- Each end of a magnet rotor needs a plate that retains the core along the shaft and offers metal to drill away for balancing.
- Shaft seat: 16.03 mm. It runs on 5 mm beyond the core at the rear, the last 1.5 tapered. At the front a 24 mm collar backs the plate.
- The core is a hexagon 24 across flats with magnets on it, out to 15 mm from the axis. The magnets end flush with the core.
- The rotor is slid through a 31.6 mm bore.
- The plate must not draw flux from the magnets' ends.
- Speed is 3,000 rpm; the rotor weighs about 0.6 kg and runs at up to about 120 °C.
- 40,000 a year.

A steel plate would short the magnets' ends, so the metal must be non-magnetic. Brass is also dense, which means a shallow drilled hole removes useful mass: 3 mm across and 2 deep takes out 0.12 g. That hole suits the rear plate's face. At the front the collar leaves only 2.5 mm of the face bare, so that plate is drilled from its rim, midway through its thickness: 2 mm across and 4 deep takes out 0.11 g and leaves 0.5 of brass on either side.

The plate is a plain ring, 29 across. It covers the core and most of each magnet's end, yet stays inside the magnets' 30 mm circle, so it isn't the first to touch the 31.6 bore. It is 3 thick, which fits on the straight part of the rear seat.

A blanked edge would grip unevenly, so the bore is reamed to 15.98 after blanking. That gives 0.05 of interference on the seat. The grip is at most 3 mm long, and its hold after heat cycles should be tried. With no holes or marks, the ring fits either end and either way round.

The part in CadQuery (millimetres):

```python
"""Balance plate."""

import cadquery as cq

PLATE_D = 29
PLATE_BORE = 15.98
PLATE_T = 3

plate = cq.Workplane("XY").circle(PLATE_D / 2).circle(PLATE_BORE / 2).extrude(PLATE_T)

result = plate
```
